- Carries the rotor of a small outrunner and holds its propeller.
- Datum: underside of the rotor's cap, which has a 5 mm H7 bore 4 mm long and is clamped down by the propeller nut.
- The propeller has a 5 mm bore and an M5 nut; allow at least 15 mm above the cap.
- Two bearings of 4 mm bore lie below the datum, at 2.4 to 6.4 and 11.0 to 15.0 mm.
- Under the lower one sit a 1 mm thick O-ring, a washer and an M2 screw. The ring should be squeezed to 0.8 mm to preload the bearings, whatever the screw's torque.
- Fixed coils surround it between the cap and the upper bearing.
- Propeller pull is 15 N upward, at 30,000 rpm; crashes bend it.
- Damp air. 4,000 needed each year.

Crashes and damp lead me to 420 stainless steel, turned, hardened, and ground where it fits. The journal is 3.99 mm for the bearings. It ends 0.8 mm below the lower one, so the washer seats on the shaft's end and the O-ring gets its 0.2 mm squeeze however hard the screw is turned.

A 5.2 mm step rests on the upper bearing's inner ring. Above it a 6.5 mm collar, 1 mm thick, takes the nut's clamping force; without it the nut could draw the shaft up through the cap. The cap's seat is ground to 5.03 mm, a firm press in the 5 mm bore. From there the shaft is 5 mm, for propeller and M5 thread, and ends 15.2 mm above the cap.

The foot is tapped M2, 5.4 mm deep. That leaves a 1 mm wall round the thread, where 15 N of thrust makes only 15 / 9.4 = 1.6 MPa.

CAD program (build123d, mm):

```python
"""Motor shaft. The propeller nut clamps the cap against the collar.

z points up to the propeller; the brief's datum, the cap's underside, is at z = 16.3."""

from math import cos, radians
from build123d import *

BREAK = 0.3                               # lead-in on turned ends
STATOR_T = 7
STATOR_Z = 6.9
STATOR_TOP = STATOR_Z + STATOR_T
BEARING_T = 4
BEARING_Z = (1.3, STATOR_TOP - BEARING_T)
CAP_UNDER = 16.3
CAP_TOP = 20.3
SHAFT_D = 5
SHAFT_TOP = 35.5
CENTRE_D = 2.2
SEAT_D = 5.03                                                  # ground h6, pressed into the cap's H7 bore
JOURNAL_D, COLLAR_D, COLLAR, STEP_D = 3.99, 6.5, 1, 5.2
PRELOAD_ROOM = 0.8
SHAFT_FOOT = BEARING_Z[0] - PRELOAD_ROOM                       # the shim seats on the shaft, so its screw never loads the balls
SHAFT_TAP = 5.4
SHAFT_DRILL = 6.2
UP = (Align.CENTER, Align.CENTER, Align.MIN)


def outline(corners, plane=Plane.XY):
    """A polygon with a radius at each corner."""
    points = [corner[:2] for corner in corners]
    if sum(a[0] * b[1] - a[1] * b[0] for a, b in zip(points, points[1:] + points[:1])) < 0:
        points.reverse()
    with BuildSketch(plane) as shape:
        Polygon(*points, align=None)
        for x, y, radius in corners:
            if radius:
                fillet(shape.vertices().sort_by_distance((x, y, 0))[0], radius)
    return shape.sketch


def section(points):
    """Half the section (radius, z) of a round piece."""
    return outline([(r, z, 0) for r, z in points], Plane.XZ)


journal, neck = JOURNAL_D / 2, CAP_UNDER - COLLAR
with BuildPart() as shaft:
    revolve(section([(0, SHAFT_FOOT), (journal - BREAK, SHAFT_FOOT), (journal, SHAFT_FOOT + BREAK), (journal, STATOR_TOP),
                     (STEP_D / 2, STATOR_TOP), (STEP_D / 2, neck), (COLLAR_D / 2, neck), (COLLAR_D / 2, CAP_UNDER),
                     (SEAT_D / 2, CAP_UNDER), (SEAT_D / 2, CAP_TOP - BREAK), (SHAFT_D / 2, CAP_TOP),
                     (SHAFT_D / 2, SHAFT_TOP - 2 * BREAK), (SHAFT_D / 2 - 2 * BREAK, SHAFT_TOP),
                     (CENTRE_D / 2, SHAFT_TOP), (0, SHAFT_TOP - CENTRE_D * cos(radians(30)))]), Axis.Z)
    with Locations((0, 0, SHAFT_FOOT)):
        Cylinder(1, SHAFT_TAP, align=UP, mode=Mode.SUBTRACT)
        Cylinder(0.8, SHAFT_DRILL, align=UP, mode=Mode.SUBTRACT)

result = shaft.part
```
